A temperature display has to sit in the steel front of a rack panel, and this part holds it there. It is pushed in from the front without tools, must not rattle or go in upside down, and may be released only from behind.

Take the centre of the opening on the panel's front surface as datum, z outward. The opening is 71 x 29 mm in 0.91 mm sheet, before a 0.06 mm coat on every surface. A 2.5 mm square notch is centred on its right-hand edge, 10 mm up. The part carries a 74 x 27.5 x 1 mm window with 0.8 mm corners, and a 64 x 24 x 1.6 mm board with screw holes at x ±28.5, y -2 for 2.2 x 7 mm thread-forming screws. The board bears a digit block, 37.6 x 19 x 8 mm, that belongs close behind the window. Nothing may stand more than 10 mm proud. The circuit may be powered all the time, in air up to 45 °C. We need 3,000 a year.

Snap tabs, a window ledge and screw bosses in one piece call for a moulding. It is flame-retardant ABS, since it surrounds a powered board.

The 78 x 36 mm bezel covers the opening by 3.5 mm all round and stands 6 mm proud. The window lies on a ledge at 4 mm, which puts its face 1 mm below the rim, and the digits end 0.5 mm behind it.

A 70.5 x 28.5 mm tube passes through the opening. Each end wall has a tab 10 mm wide and 1.3 mm thick at its tip, rooted at the rear. Entering a coated opening bends it about 1.26 mm, about 1.1% strain if its root were rigid. Its barb has a 40° slope that wedges behind the sheet and keeps the tab bent about 0.25 mm, so thickness play is taken up. A square land beyond the slope stops a hard pull.

Six tapered ribs crush in the opening against sideways play, and a key fits the notch. The mould needs a slide at each end for the tabs. The tube has 0.5° of draft, and the bezel is cored from behind, except across each tab's 14 mm wide cut-out. There a rib under the bezel, also 14 mm wide, fills the coring and lets the slide out. A 2 mm rib would be enough for the sheet to be drawn against, but would leave 6 mm of coring on either side of it, where the slide's steel would stand 2.2 mm deep behind the bezel's skirt and couldn't be pulled. The wide rib makes the bezel 4 mm thick there instead of 1.8 mm, so its ends may sink slightly.

The part in CadQuery (millimetres):

```python
"""Meter case. Bevelled bezel, ledge for the window, and a tube with two tabs and two bosses."""

import cadquery as cq
from math import radians, tan

SHEET = 0.91
METER_HOLE = (71, 29)  # usual panel-meter opening
BEZEL_W, BEZEL_H, BEZEL_T, BEZEL_SLOPE, BEVEL = 78, 36, 6, 3, 0.6
WINDOW_W = 74
WINDOW_H = 27.5
WINDOW_R = 0.8
LEDGE_Z, WALL, DRAFT, ROOT_R, FIT = 4, 1.8, 1, 0.5, 0.2
BACK_Z, GROOVES, SKIRT = LEDGE_Z - WALL, WINDOW_H + 3.9, 1.5
TUBE_W, TUBE_H, TUBE_L = METER_HOLE[0] - 0.5, METER_HOLE[1] - 0.5, 20
TAB_W, TAB_T, TAB_SLOT, TAB_TIP, TAB_ROOT = 10, 1.3, 2, 0.8, 17
BARB, BARB_W, BARB_L, LAND, WEDGE = 1.2, 2, 6, 0.4, 40  # a slope wedges behind a coated sheet of 0.9 to 1.2, and a square land locks
GRIP = SHEET - 0.04  # from the bezel to that slope at the opening's edge; the coated sheet holds each tab bent 0.25 in
RIB_X, RIB_Y, RIB_R, RIB_L, RIB_INSET = 25, 10, 0.8, 10, 0.63  # crush ribs fill the bare opening, and its coat crushes them
KEY_W = 1.6
KEY_H = 1.2
KEY_L = 6
BOSS_X = 28.5
BOSS_Y = -2
BOSS_D = 4.8
PILOT_D = 1.75
BOSSES = [(-BOSS_X, BOSS_Y), (BOSS_X, BOSS_Y)]
DIGITS_W, DIGITS_H, DIGITS_T = 37.6, 19, 8  # 0.56 inch block of three digits
DIGITS_ROOM = 0.5  # round the digit block and before it
BOARD_Z = LEDGE_Z - DIGITS_ROOM - DIGITS_T


def tube_inside(z):
    """Where the inside of the meter's end wall lies, with its draft."""
    return TUBE_W / 2 - WALL + (BACK_Z - z) * tan(radians(DRAFT / 2))


def level(z):
    return cq.Workplane("XY", origin=(0, 0, z))


def rounded(width, height, radius):
    return cq.Sketch().rect(width, height).vertices().fillet(radius)


case = (
    level(0)
    .placeSketch(rounded(BEZEL_W, BEZEL_H, 1.5))
    .extrude(BEZEL_T, taper=BEZEL_SLOPE)
    .faces(">Z")
    .edges()
    .fillet(BEVEL)
)
case = case.cut(
    level(LEDGE_Z)
    .placeSketch(rounded(WINDOW_W + 2 * FIT, WINDOW_H + 2 * FIT, WINDOW_R))
    .extrude(BEZEL_T - LEDGE_Z, taper=-DRAFT)
)
front = case.faces(">Z").val()
case = case.newObject(front.innerWires()[0].Edges()).chamfer(BEVEL)

# the bezel is cored from behind
case = case.cut(
    level(0)
    .placeSketch(rounded(BEZEL_W - 2 * SKIRT, BEZEL_H - 2 * SKIRT, 0.8))
    .extrude(BACK_Z, taper=BEZEL_SLOPE)
)
case = case.cut(
    level(BACK_Z)
    .rarray(1, GROOVES, 1, 2)
    .slot2D(WINDOW_W + 2 * FIT, 1.2)
    .extrude(2, taper=DRAFT)
)
case = case.union(
    level(BACK_Z)
    .placeSketch(rounded(TUBE_W, TUBE_H, 2))
    .extrude(-(BACK_Z + TUBE_L), taper=DRAFT / 2)
)
case = case.cut(
    level(BACK_Z)
    .placeSketch(rounded(TUBE_W - 2 * WALL, TUBE_H - 2 * WALL, 0.6))
    .extrude(-(BACK_Z + TUBE_L), taper=-DRAFT / 2)
)
case = case.cut(
    level(LEDGE_Z)
    .placeSketch(rounded(DIGITS_W + 2 * DIGITS_ROOM, DIGITS_H + 2 * DIGITS_ROOM, 0.5))
    .extrude(-WALL, taper=DRAFT)
)

boss = cq.Solid.makeCone(BOSS_D / 2, BOSS_D / 2 + 0.1, BACK_Z - BOARD_Z)
case = case.union(level(BOARD_Z).pushPoints(BOSSES).eachpoint(lambda loc: boss.moved(loc)))
case = case.cut(level(BOARD_Z).pushPoints(BOSSES).circle(PILOT_D / 2).extrude(BACK_Z - BOARD_Z))

back = max(
    (face for face in case.faces("|Z").vals() if abs(face.Center().z - BACK_Z) < 0.01),
    key=lambda face: face.Area(),
)
roots = back.outerWire().Edges() + [edge for edge in back.Edges() if edge.IsClosed()]
case = case.newObject(roots).fillet(ROOT_R)

# a sprung tab in each end wall
case = case.cut(
    level(0)
    .rarray(TUBE_W - WALL, 1, 2, 1)
    .rect(2 * WALL, TAB_W + 2 * TAB_SLOT)
    .extrude(-TAB_ROOT)
)
root, tip = tube_inside(-TAB_ROOT), tube_inside(-TAB_TIP)
tab = (
    cq.Workplane("XZ")
    .polyline([
        (root, -TAB_ROOT),
        (TUBE_W - WALL - root, -TAB_ROOT),
        (tip + TAB_T, -TAB_TIP),
        (tip, -TAB_TIP),
    ])
    .close()
    .extrude(TAB_W / 2, both=True)
)
case = case.union(tab).union(tab.mirror("YZ"))

# its barb, and the rib under the bezel that the sheet is drawn against, as wide as the tab's cut-out so that the slide pulls out
edge, slope = METER_HOLE[0] / 2, tan(radians(WEDGE))
x, z = edge + BARB, -GRIP - (BARB - LAND) * slope
barb = (
    cq.Workplane("XZ")
    .polyline([
        (tip + TAB_T, -TAB_TIP),
        (tip + TAB_T, -BARB_L),
        (x, z - 0.5),
        (x, z),
        (x - LAND, z),
        (edge - (GRIP - TAB_TIP) / slope, -TAB_TIP),
    ])
    .close()
    .extrude(BARB_W / 2, both=True)
)
rib = (
    cq.Workplane("XZ", origin=(TUBE_W / 2 - WALL / 2, 0, 0))
    .rect((BEZEL_W - TUBE_W) / 2, BACK_Z, centered=False)
    .extrude(TAB_W / 2 + TAB_SLOT, both=True)
)
case = case.union(barb).union(barb.mirror("YZ")).union(rib).union(rib.mirror("YZ"))

x, y = (size / 2 - RIB_INSET for size in METER_HOLE)
crush_rib = cq.Solid.makeCone(RIB_R / 4, RIB_R, RIB_L)
case = case.union(
    level(BACK_Z - RIB_L)
    .pushPoints([(s * a, b) for s in (-1, 1) for a, b in ((x, -RIB_Y), (RIB_X, -y), (RIB_X, y))])
    .eachpoint(lambda loc: crush_rib.moved(loc))
)
case = case.union(
    level(BACK_Z)
    .center(TUBE_W / 2, RIB_Y)
    .rect(2 * KEY_H, KEY_W)
    .extrude(-KEY_L, taper=DRAFT)
)

result = case
```
